- Closes the rear of a control console, between its hydraulic hoses and the operator who stands behind.
- Datum: middle plane and ground level.
- The console's top is at 1206 mm. Guards to each side have inner faces 247 mm from the middle.
- Four lugs, tapped M8, have their rear faces in one plane, 230 mm to each side, at heights 1010 and 1165.
- Hoses under the console hang down to about 900 mm. Those to the pump and the tracks run on down ahead of the engine. All wear textile burst sleeves under the console. The engine below reaches 817 mm at its fuel filler, 793 mm at its tank and 788 mm at its silencer, and draws cooling air from the rear.
- It must stop an oil spray and bear a knee or hip.
- It comes off for work on the valves.
- Weather and oil; 150 a year.

A spray shield has to cover the hoses fully and still come off quickly. One sheet on four M8 bolts does it for the hoses that hang under the console. It is 2 mm S235, laser cut, folded once and powder coated.

It runs from the console's top at 1206 down to 850 mm, 50 mm below the hoses that hang there. Lower would begin to close off the engine's cooling air. But the sheet does not cover the hoses that run on down to the pump and the tracks: between the engine and the sheet's edge a slot stays open to them, 57 mm high over the fuel tank and 62 mm over the silencer. Only their burst sleeves stop a spray there, and a jet that rises from the hoses can pass through the slot from as low as about 760 mm. So the designer of the hoses is asked to run these sleeves unbroken from the console down to 750 mm, and the machine is not run before they are on. The width is 492 mm, which leaves 1 mm to the guard on each side.

The bottom edge has the least support, since the lower bolts are 160 mm above. There a 20 mm flange is folded forward. It stiffens the edge against a knee and turns the raw edge away from the operator's legs. The holes are 9 mm, so the bolts find the welded lugs even if these have moved a little.

The model, in build123d:

```python
"""Console back."""

import math
from build123d import *

SIDES = (-1, 1)  # left, right
CLEAR = {3: 3.4, 6: 6.6, 8: 9, 10: 11, 12: 13.5, 16: 17.5, 20: 22}  # clearance holes
GUARD_T = 3
GUARD_Y = 250
CONSOLE_T = 3
CONSOLE_Z = 1206
CONSOLE_X = (645, 1021)
BACK_T = 2
BACK_Z = 850
BACK_FLANGE = 20
BACK_LUG = 28
BACK_LUG_Z = (1010, 1165)


def polar(centre, radius, angle):
    return (centre[0] + radius * math.cos(math.radians(angle)), centre[1] + radius * math.sin(math.radians(angle)))


def heading(a, b):
    return math.degrees(math.atan2(b[1] - a[1], b[0] - a[0]))


def toward(a, b, length):
    return polar(a, length, heading(a, b))


def along_x(x, y=0, z=0):
    return Location((x, y, z), (0, 90, 0))


def contour(corners):
    """A closed outline of straight edges, with each corner rounded to its radius."""
    ends = []
    for before, corner, after in zip([corners[-1], *corners], corners, [*corners[1:], corners[0]]):
        radius, turn = corner[2] if len(corner) > 2 else 0, turn_at([before, corner, after], 1)
        setback = radius * math.tan(math.radians(abs(turn) / 2))
        ends.append((toward(corner, before, setback), toward(corner, after, setback), math.copysign(radius, -turn)))
    with BuildSketch() as face:
        with BuildLine():
            for (start, end, radius), (following, *_) in zip(ends, ends[1:] + ends[:1]):
                if radius:
                    RadiusArc(start, end, radius)
                Line(end, following)
        make_face()
    return face.sketch


def blank(outline, holes=(), windows=(), plane=Plane.XZ):
    """The sketch of a plate: its outline, less round holes (centre, diameter) and windows."""
    with BuildSketch(plane) as sketch:
        add(contour(outline))
        for window in windows:
            add(contour(window), mode=Mode.SUBTRACT)
        for centre, d in holes:
            with Locations(centre):
                Circle(d / 2, mode=Mode.SUBTRACT)
    return sketch.sketch


def turn_at(path, k):
    return (heading(path[k], path[k + 1]) - heading(path[k - 1], path[k]) + 180) % 360 - 180 if 0 < k < len(path) - 1 else 0


def strip(path, t, radius, plane=Plane.XZ):
    """The section of a folded sheet that lies to the left of a path; radius is the bends' inside radius."""
    near, far = [], []
    for k, point in enumerate(path):
        turn = turn_at(path, k)
        way = heading(path[k - 1], point) + turn / 2 if k else heading(point, path[1])
        near.append((*point, 0 if not turn else radius + t * (turn > 0)))
        far.append((*polar(point, t / math.cos(math.radians(turn / 2)), way + 90), 0 if not turn else radius + t * (turn < 0)))
    return blank(near + far[::-1], plane=plane)


CONSOLE_Y = GUARD_Y - GUARD_T
BACK_BOLTS = [(s * (CONSOLE_Y - CONSOLE_T - BACK_LUG / 2), z) for s in SIDES for z in BACK_LUG_Z]

x = CONSOLE_X[1] + BACK_T
with BuildPart() as back:
    extrude(strip([(x - BACK_FLANGE, BACK_Z), (x, BACK_Z), (x, CONSOLE_Z)], BACK_T, BACK_T), amount=CONSOLE_Y - 1, both=True)
    with Locations(*[along_x(x, *p) for p in BACK_BOLTS]):
        Hole(CLEAR[8] / 2)

result = back.part
```
